Between neighbouring converter modules in a flat power shelf stands a divider that guides them and ties floor to lid. The shelf hangs between side ledges with about 15 kg of modules on its floor, so floor and lid must bend as one.

Datum: x from the shelf's front, y from the middle of the gap between two modules, z from the floor.

- Lid underside: z 42.3.
- Modules: 40 high, side faces at y ±1, rear ends at x 515. Busbars begin at x 522.
- The module on the +y side has rebates along its top and bottom edges, 13 wide and 4.5 high.
- Floor and lid have countersunk 3.4 mm holes at y 8.5, x 37, 155, 273, 391 and 509. The floor is reached from below, the lid from above.
- A 4.2 mm pin stands 4 high on the floor at x 9, y 8.5.
- Dry indoor air; 5,000 a year.

Only 2 mm separates the modules, so the divider has to be thin sheet. A 1 mm web leaves 0.5 mm on each side. I fold it as a channel in galvanised steel, punched on a turret press, with both flanges towards +y where the module's rebates make room. The flanges end at y 13.5, again 0.5 mm short of the module.

The section is 42.3 mm high and fills the space from floor to lid, so it carries shear between them over its full 515 mm length.

The foot has five 3.1 mm holes for blind rivets set from below. The top flange has five M3 collars drawn downwards, because the lid must come off and 1 mm of sheet holds too little thread. They reach down to z 40.2, well above the bottom of the rebate at 35.5. A 4.8 mm hole in the foot clears the pin.

The part in OpenSCAD (millimetres):

```openscad
// Divider. Here z = 0 is the underside of the 1 mm floor, so the foot stands on z = 1 and every z is 1 more than from the floor's top.

$fn = 96;

HEIGHT = 44.3;
SHEET = 1;
BEND_R = 1;
LIP = 13;  // flanges of lid and dividers
DIVIDER_L = 515;
FIX_X = [for (i = [0:4]) 37 + 118 * i];  // along a divider
FIX_Y = 8.5;  // off its web
RIVET_HOLE = 3.1;
COLLAR_H = 1.1;  // with the sheet, four turns of M3
CAM_X = 9;
CAM_HOLE = 4.8;  // in the divider's foot

low = 1.5 * SHEET;
high = HEIGHT - 1.5 * SHEET;
edge = LIP + SHEET / 2;
half = SHEET / 2;

module at_fixings() {
    for (x = FIX_X) translate([x, FIX_Y, 0]) children();
}

// Its corners are the centres of the bends
module bend_core() {
    translate([half + BEND_R, low + half + BEND_R])
        square([edge, high - low - SHEET - 2 * BEND_R]);
}

module profile() {
    intersection() {
        difference() {
            offset(r = BEND_R + SHEET) bend_core();
            offset(r = BEND_R) bend_core();
        }
        translate([-SHEET, 0]) square([edge + SHEET, HEIGHT]);
    }
}

module divider() {
    difference() {
        union() {
            // Folded sheet
            rotate([90, 0, 90]) linear_extrude(DIVIDER_L) profile();

            // Drawn collars, rooted in the sheet
            at_fixings()
                translate([0, 0, high - half - COLLAR_H])
                    cylinder(d = 3 + SHEET, h = COLLAR_H + half);
        }

        // Holes in the foot
        translate([0, 0, low - SHEET]) {
            at_fixings() cylinder(d = RIVET_HOLE, h = 2 * SHEET);
            translate([CAM_X, FIX_Y, 0]) cylinder(d = CAM_HOLE, h = 2 * SHEET);
        }

        // Collars tapped M3
        at_fixings()
            translate([0, 0, HEIGHT - 2 * SHEET - 2 * COLLAR_H])
                cylinder(d = 3, h = 2 * SHEET + 2 * COLLAR_H);
    }
}

divider();
```
